Output gear and shaft of a servo; heights in mm from its underside.

- Below: runs on a fixed 6.1 boss, 2.4 high. A sensor shaft, 4.0 across with flats 2.4 apart, rises through it to 5.2 and must turn without play.
- Above: runs in a 6.08 bushing from 7.4 to 9.6, which also takes a pull on the horn. The cover ends at 10.8.
- Driven by 16 teeth, module 0.4, 20°, shift +0.1, addendum 1.1 modules, centres 11.4, from 1.0 to 4.7. Above 4.7 a wheel comes within 4.1 of our axis. Backlash 0.03, shared.
- Fixed stops hang down to 4.6, from radius 4.7 outward, set for a 2.8 wide lug; roof at 7.45. At mid-turn the lug points away from the driving gear, and the sensor's flats lie square to it. It turns 90° each way and meets the stops at 97°.
- Horn: 25-tooth spline, 5.9 across, 3 of full length; 2.6 self-tapping screw, 6 deep.

Stall 0.4 N m, with 29 N sideways at 12.8. Up to 60 °C, damp. 500,000 a year.

Wheel, shaft, spline and stop lug are one PA6-GF30 injection moulding, so no joint has to carry the 0.4 N m.

Centres of 11.4 mm leave 57 - 16 = 41 teeth. The 3.5 mm face, from 0.7 to 4.2 mm, meshes over 3.2 mm and passes 0.5 mm under the neighbouring wheel. The tooth force is 0.4 / 0.0082 = 49 N.

Below is a 6.18 mm bearing bore, then a flatted socket whose four small ribs grip the sensor's shaft and take out its play. The shank is 7.2 mm across and ends in a shoulder 0.2 mm under the bushing; the journal above is 6.0 mm.

The lug reaches radius 6.8 mm and height 6.7 mm, overlapping the stops by 2.1 mm both ways.

The shaft is weakest in torsion at the spline, with a 5.4 mm root and a screw hole of about 2.1 mm: 16 x 400 / (π x 5.4³) is 13 MPa in shear. It ends at 15 mm, with 3.5 mm of full spline above the cover.

CAD program (FreeCAD, mm):

```python
"""Output gear."""

import math
import FreeCAD as App
import Part
from FreeCAD import Vector

DRAFT = 0.5
ROOT_R = 0.35  # inside corners
MODULE, WHEEL, ANGLE, SHIFT = 0.4, 41, 20, 0.1
PINION_ADDENDUM, WHEEL_ADDENDUM, BACKLASH = 1.1, 0.9, 0.03
ROOT_CLEARANCE = 0.25  # modules
OUTPUT_H = 15.0
STEP_D, STEP_H, OUTPUT_FACE = 11.5, 0.7, 3.5
DISH_D, DISH_H = 12.8, 1.2
SHANK_D, SHANK_H, JOURNAL_D = 7.2, 7.2, 6.0  # the shank's shoulder takes a pull on the horn
SEAT_BORE, SEAT_DEPTH = 6.18, 2.4
SOCKET_DEPTH, SOCKET_PLAY, SOCKET_MOUTH = 5.6, 0.1, 0.4  # the play is that of each side, beside the ribs
SOCKET_RIB_D, SOCKET_RIB_PITCH, SOCKET_GRIP = 0.7, 2.2, 0.025  # two crush ribs on each flat grip the potentiometer's shaft
LUG_R, LUG_TOP = 6.8, 6.7
LUG_W = 2.8
SPLINE_TEETH, SPLINE_D, SPLINE_ROOT_D, SPLINE_L, SPLINE_CHAMFER = 25, 5.9, 5.4, 4.4, 0.7  # 25T servo spline
HORN_PILOT, HORN_PILOT_DEPTH, HORN_SINK = 2.1, 7.0, 0.4  # for a 2.6 self-tapping horn screw
POT_SHAFT_D = 4.0
POT_FLATS = 2.4


def slope(degrees):
    return math.tan(math.radians(degrees))


def polar(radius, radians, z=0):
    return Vector(radius * math.cos(radians), radius * math.sin(radians), z)


def peg(d, z0, z1, at=(0, 0), draft=DRAFT):
    """A round boss or hole, d across at z0 and narrowing toward z1."""
    base, height = Vector(at[0], at[1], min(z0, z1)), abs(z1 - z0)
    if not draft:
        return Part.makeCylinder(d / 2, height, base)
    radii = [d / 2, d / 2 - height * slope(draft)][::1 if z1 > z0 else -1]
    return Part.makeCone(radii[0], radii[1], height, base)


def oblong(length, width, radius, x, z):
    """The outline of a rounded rectangle centred on (x, 0) at height z."""
    arcs = []
    for i, (sx, sy) in enumerate([(1, 1), (-1, 1), (-1, -1), (1, -1)]):
        centre = Vector(x + sx * (length / 2 - radius), sy * (width / 2 - radius), z)
        arcs.append([centre + polar(radius, (i + part) * math.pi / 2) for part in (0, 0.5, 1)])
    edges = []
    for i, arc in enumerate(arcs):
        edges += [Part.Arc(*arc).toShape(), Part.LineSegment(arc[2], arcs[(i + 1) % 4][0]).toShape()]
    return Part.Wire(edges)


def teeth(count, shift, addendum, mate_addendum, z):
    """Spur teeth with involute flanks and round roots, thinned by half the backlash. A tooth lies on +x."""
    angle = math.radians(ANGLE)
    pitch_r, step = MODULE * count / 2, 2 * math.pi / count
    base_r, tip_r = pitch_r * math.cos(angle), pitch_r + MODULE * addendum
    root_r = pitch_r - MODULE * (mate_addendum + ROOT_CLEARANCE)
    thick = MODULE * (math.pi / 2 + 2 * shift * math.tan(angle)) - BACKLASH / 2

    def half(r):
        roll = math.acos(min(base_r / r, 1))
        return thick / (2 * pitch_r) + math.tan(angle) - angle - math.tan(roll) + roll

    foot_r = max(base_r, root_r + 0.3 * MODULE)
    flank = [foot_r, (foot_r + tip_r) / 2, tip_r]
    edges = []
    for k in range(count):
        a = k * step
        rise = [polar(r, a - half(r), z) for r in flank]
        fall = [polar(r, a + half(r), z) for r in flank[::-1]]
        edges += [Part.Arc(*rise).toShape(), Part.LineSegment(rise[-1], fall[0]).toShape(), Part.Arc(*fall).toShape(),
                  Part.Arc(fall[-1], polar(root_r, a + step / 2, z), polar(foot_r, a + step - half(foot_r), z)).toShape()]
    return Part.Face(Part.Wire(edges))


def circles(shape, z, d0, d1):
    """The full circles at height z whose diameter lies between d0 and d1."""
    return [e for e in shape.Edges if isinstance(e.Curve, Part.Circle) and e.isClosed()
            and abs(e.Curve.Center.z - z) < 0.001 and d0 < 2 * e.Curve.Radius < d1]


def mouth(d, z, into, size=0.3):
    """The lead-in chamfer of a hole that opens at z and runs up (into = 1) or down (-1)."""
    return peg(d + 2 * size, z, z + into * (size + 0.05), draft=45)


def flatted(d, flats, z0, z1, draft=0):
    """A round peg with two flats across x, narrowing from z0 toward z1."""
    x0, x1 = flats / 2, flats / 2 - abs(z1 - z0) * slope(draft)
    outline = Part.makePolygon([Vector(-x0, -d, z0), Vector(x0, -d, z0), Vector(x1, -d, z1), Vector(-x1, -d, z1), Vector(-x0, -d, z0)])
    return peg(d, z0, z1, draft=draft).common(Part.Face(outline).extrude(Vector(0, 2 * d, 0)))


rim, foot, step = STEP_H + OUTPUT_FACE, OUTPUT_H - SPLINE_L, 2 * math.pi / SPLINE_TEETH

gear = peg(STEP_D, STEP_H, 0, draft=5)
gear = gear.fuse(teeth(WHEEL, -SHIFT, WHEEL_ADDENDUM, PINION_ADDENDUM, STEP_H).extrude(Vector(0, 0, OUTPUT_FACE)))
gear = gear.cut(peg(DISH_D, rim, rim - DISH_H, draft=3))
gear = gear.fuse(peg(SHANK_D + 0.1, rim - DISH_H, SHANK_H, draft=DRAFT + 0.2)).removeSplitter()
gear = gear.makeFillet(ROOT_R, circles(gear, rim - DISH_H, 0, DISH_D) + circles(gear, STEP_H, 0, DISH_D))

# stop lug
inset = (LUG_TOP - rim + DISH_H) * slope(DRAFT)
lug = Part.makeLoft([oblong(LUG_R, LUG_W, 0.3, LUG_R / 2, rim - DISH_H),
                     oblong(LUG_R - 2 * inset, LUG_W - 2 * inset, 0.3 - inset, LUG_R / 2, LUG_TOP)], True, True)
gear = gear.fuse(lug).removeSplitter()
gear = gear.fuse(peg(JOURNAL_D, SHANK_H, foot, draft=0))

tooth = [(SPLINE_ROOT_D, -0.42), (SPLINE_D, -0.12), (SPLINE_D, 0.12), (SPLINE_ROOT_D, 0.42)]
points = [polar(d / 2, (k + part) * step, foot) for k in range(SPLINE_TEETH) for d, part in tooth]
spline = Part.Face(Part.makePolygon(points + points[:1])).extrude(Vector(0, 0, SPLINE_L))
chamfer = Part.Face(Part.makePolygon([
    Vector(SPLINE_D / 2 - SPLINE_CHAMFER, 0, OUTPUT_H),
    Vector(SPLINE_D / 2 + SPLINE_CHAMFER, 0, OUTPUT_H - 2 * SPLINE_CHAMFER),
    Vector(SPLINE_D / 2 + SPLINE_CHAMFER, 0, OUTPUT_H),
    Vector(SPLINE_D / 2 - SPLINE_CHAMFER, 0, OUTPUT_H),
])).revolve(Vector(0, 0, 0), Vector(0, 0, 1), 360)
gear = gear.fuse(spline.cut(chamfer)).removeSplitter()
gear = gear.cut(peg(HORN_PILOT + 0.05, OUTPUT_H, OUTPUT_H - HORN_PILOT_DEPTH))
gear = gear.cut(mouth(HORN_PILOT, OUTPUT_H, -1, size=HORN_SINK))

# bearing bore, and the socket that turns the potentiometer
gear = gear.cut(peg(SEAT_BORE, 0, SEAT_DEPTH, draft=0))
gear = gear.cut(mouth(SEAT_BORE, 0, 1))
gear = gear.cut(flatted(POT_SHAFT_D + 2 * SOCKET_PLAY, POT_FLATS + 2 * SOCKET_PLAY, SEAT_DEPTH, SOCKET_DEPTH))
ribs = [(sx * ((POT_FLATS + SOCKET_RIB_D) / 2 - SOCKET_GRIP), sy * SOCKET_RIB_PITCH / 2) for sx in (1, -1) for sy in (1, -1)]
gear = gear.multiFuse([peg(SOCKET_RIB_D, SEAT_DEPTH, SOCKET_DEPTH, at, draft=0) for at in ribs]).removeSplitter()
gear = gear.cut(flatted(POT_SHAFT_D + 2 * SOCKET_MOUTH, POT_FLATS + 2 * SOCKET_MOUTH, SEAT_DEPTH, SEAT_DEPTH + 2 * SOCKET_MOUTH, draft=30))

result = gear.removeSplitter()
Part.show(result)
```
